A stepper motor with a turning nut drives a pump's piston through this part, which must only slide, 33.5 mm up and down. Heights above the cylinder's floor, at the lowest position, are: the piston's top at 14.3 mm, with an M4 × 0.7 thread 10.7 mm deep; a crosshead of 6.2 mm bore, whose 2 mm cross pin at 60.5 mm stops the turning; the Tr6 × 1 nut, 14 mm long, from 103 mm; and the housing's roof at 145.4 mm, fixed. It is fitted from below through the crosshead, pushes with 84 N and takes 38 N·mm when the motor stalls, pulls with up to 41 N, and runs greased where reagent vapour may reach it; 3,000 are made a year.

Piston, pin and nut all lie on one axis, so this is a turned bar with a cross hole. Stainless 303 cuts cleanly and resists rust; its life in acid vapour is still to be tested.

From shoulder to tip it measures 97 mm. At the lowest position the tip is at 111.3 mm, with about 7.5 mm of full thread in the nut. At the highest it reaches 144.8 mm, just under the roof, so there is no room for a longer one.

The Tr6 × 1 thread covers the last 45 mm. At the top of the stroke it starts 3.2 mm below the nut, so the nut never meets its end. The shank below stays plain, which leaves a full 6 mm section round the 2 mm pin hole, 46.2 mm from the shoulder. Nothing is thicker than 6 mm, so it passes the crosshead.

A 3 mm neck behind the M4 stud lets the shoulder seat on the piston. It is the weakest section in tension: 41 N / 7.1 mm² = 5.8 MPa.

The model, in CadQuery:

```python
"""Lead screw. The model's z = 0 is its shoulder, 14.3 mm above the cylinder's floor at the lowest position."""

import cadquery as cq

SCREW_D = 6
SCREW_L = 97
STUD_D = 4
STUD_L = 9.5
HUB_TOP = 14
PISTON_GAP = 0.3
PIN_D = 2
LUG_TOP = 56.5
CROSS_H = 8
CROSS_PIN_Z = LUG_TOP + CROSS_H / 2 - PISTON_GAP - HUB_TOP
LEAD_SCREW = [(STUD_D / 2 - 0.5, -STUD_L), (STUD_D / 2, 0.5 - STUD_L), (STUD_D / 2, 0), (SCREW_D / 2, 0), (SCREW_D / 2, SCREW_L - 0.7), (SCREW_D / 2 - 0.7, SCREW_L)]
SCREW_GROOVE = (1.5, -1.4, 0)


def ring(bore, d, z0, z1):
    return cq.Workplane("XY", origin=(0, 0, z0)).circle(d / 2).circle(bore / 2).extrude(z1 - z0)


def spindle(outline, *grooves):
    """A solid of revolution about z."""
    body = (
        cq.Workplane("XZ")
        .polyline([(0, outline[0][1]), *outline, (0, outline[-1][1])])
        .close()
        .revolve(360, (0, 0), (0, 1))
    )
    for r, z0, z1 in grooves:
        body = body.cut(ring(2 * r, 50, z0, z1))
    return body


cross_pin = (
    cq.Workplane("XZ", origin=(0, 0, CROSS_PIN_Z))
    .circle(PIN_D / 2)
    .extrude(SCREW_D, both=True)
)

result = spindle(LEAD_SCREW, SCREW_GROOVE).cut(cross_pin)
```
